Copper wire of 0.355 mm is needle-wound round the twelve teeth of a motor's stator core, and an insulating end piece must guide it over each face of the core. Two identical ones serve each motor, 20,000 a year. Take the core's face as z = 0 and one tooth along +x. Teeth are 4.2 mm wide between radii 17 and 24, the bore is 32.2 mm, and the slot mouths of 2 mm must stay open for the needle. Paper slot liners stand 2 mm out of the core; end turns rise to 4.65 mm. Three 1.5 mm holes at radius 24.8, at 0, 120 and 240°, can locate the piece. At one end, 0.7 mm terminal pins, pressed in by their knurled ends, stand at (24.6, ±1.3) on every tooth. Each takes three wraps of the wire, which is 0.4 mm over its enamel, below a connection board 51.6 mm across that lies on the end piece. A 1 mm earth pin passes at radius 25.8, 129°. The housing's bore is 53.2 mm. Windings are rated to 155 °C, and the pins are soldered.

Soldering beside the plastic and a 155 °C winding point to PPS-GF40, injection moulded with its parting on the core's face.

The ring is 51.6 mm across and 4.8 mm high, just above the end turns. On each tooth a saddle 2.4 mm high lifts the wire over the liners' 2 mm edges, and its top corners are rounded so that the enamel bends gently. An inner cheek, 0.85 mm thick, keeps the turns out of the rotor's bore. Cheeks stop short of each other by the 2 mm of the slot mouth, so the needle passes.

Terminal pins press into 0.66 mm holes, 2.2 mm deep. Round them the rim is cut down by 1.4 mm, which makes room for three wraps of wire below a board laid on the rim.

Three tapered pegs locate the ring. Both ends use the same mould; the front piece simply leaves its pin holes empty.

The part in CadQuery (millimetres):

```python
"""Coil former. An end ring on the core's face at z = 0: on each tooth a saddle between the liners, an inner cheek, and two holes for terminal pins."""

import math
import cadquery as cq

SLOTS = 12
TOOTH_W = 4.2
TOOTH_TIP = 17
SLOT_BACK = 24
SLOT_MOUTH = 2
PAPER_T = 0.25
PAPER_PLAY = 0.025
LINING = PAPER_T + 2 * PAPER_PLAY
FORMER_D, FORMER_H, FORMER_CAP, FORMER_CHEEK, FORMER_DRAFT = 51.6, 4.8, 2.4, 0.85, 0.6
PEG_D = 1.4
PEG_H = 2
PEG_R = 24.8
PEGS = 3
COIL_IN = TOOTH_TIP + 2 * LINING
COIL_OUT = SLOT_BACK - LINING
TERMINALS = [(24.6, 1.3), (24.6, -1.3)]
TERMINAL_D = 0.7
TERMINAL_IN = 2.2
TERMINAL_TIGHT = 0.04
TERMINAL_BAY = (5.2, 1.4)
EARTH_R = 25.8
EARTH_ANGLE = 129
EARTH_PIN_D = 1


def polar(radius, angle):
    return radius * math.cos(math.radians(angle)), radius * math.sin(math.radians(angle))


def lean(depth, angle):
    return depth * math.tan(math.radians(angle))


def slot_edge(x, gap=0):
    """Half the width of a tooth's sector at x along the tooth, less a gap to its neighbour."""
    half = math.pi / SLOTS
    return x * math.tan(half) - gap / math.cos(half)


def slot_backs(x):
    """Corners of the polygon with a flat across each tooth at x."""
    radius = x / math.cos(math.pi / SLOTS)
    return [polar(radius, (2 * i + 1) * 180 / SLOTS) for i in range(SLOTS)]


def around(shape):
    """The shape repeated at every tooth."""
    return cq.Workplane("XY").polarArray(0, 0, 360, SLOTS).eachpoint(shape)


r, cheek, (bay_w, bay_deep) = FORMER_D / 2, TOOTH_TIP - FORMER_CHEEK, TERMINAL_BAY

ring = (
    cq.Workplane("XZ")
    .polyline([(0, 0), (r, 0), (r - lean(FORMER_H, FORMER_DRAFT), FORMER_H), (0, FORMER_H)])
    .close()
    .revolve(360, (0, 0, 0), (0, 1, 0))
)
opening = (
    cq.Workplane("XY")
    .polyline(slot_backs(SLOT_BACK))
    .close()
    .workplane(offset=FORMER_H)
    .polyline(slot_backs(SLOT_BACK + lean(FORMER_H, FORMER_DRAFT)))
    .close()
    .loft(ruled=True)
)

# ribs that keep the end turns in line with the slot's
cheek_y, rib_y = slot_edge(cheek, SLOT_MOUTH / 2), (TOOTH_W - 0.2) / 2
inner = (
    cq.Workplane("XY")
    .polyline([
        (cheek, -cheek_y),
        (TOOTH_TIP, -cheek_y),
        (TOOTH_TIP, -rib_y),
        (COIL_IN, -rib_y),
        (COIL_IN, rib_y),
        (TOOTH_TIP, rib_y),
        (TOOTH_TIP, cheek_y),
        (cheek, cheek_y),
    ])
    .close()
    .extrude(FORMER_H, taper=FORMER_DRAFT)
)
outer = (
    cq.Workplane("XY", origin=(COIL_OUT + 0.5, 0, 0))
    .rect(1, 2 * rib_y)
    .extrude(FORMER_H, taper=FORMER_DRAFT)
)
saddle = (
    cq.Workplane("XY", origin=(TOOTH_TIP - 0.3, 0, 0))
    .box(SLOT_BACK - TOOTH_TIP + 0.6, TOOTH_W, FORMER_CAP, centered=(False, True, False))
    .edges("|X and >Z")
    .fillet(0.7)
)
tooth = saddle.union(inner).union(outer)

terminals = (
    cq.Workplane("XY", origin=(0, 0, FORMER_H - bay_deep))
    .pushPoints(TERMINALS)
    .circle((TERMINAL_D - TERMINAL_TIGHT) / 2)
    .extrude(-TERMINAL_IN)
)
bay = (
    cq.Workplane("XY", origin=(SLOT_BACK, 0, FORMER_H))
    .box(5, bay_w, 2 * bay_deep)
    .union(terminals)
)

peg = cq.Solid.makeCone(PEG_D / 2 - 0.1, PEG_D / 2, PEG_H, pnt=cq.Vector(0, 0, -PEG_H))
pegs = cq.Workplane("XY").polarArray(PEG_R, 0, 360, PEGS).eachpoint(peg)
earth = cq.Solid.makeCone(
    EARTH_PIN_D / 2 + 0.08,
    EARTH_PIN_D / 2 + 0.15,
    FORMER_H,
    pnt=cq.Vector(*polar(EARTH_R, EARTH_ANGLE), 0),
)

former = (
    ring.cut(opening)
    .union(around(tooth))
    .cut(around(bay))
    .union(pegs)
    .cut(cq.Workplane(obj=earth))
)

result = former
```
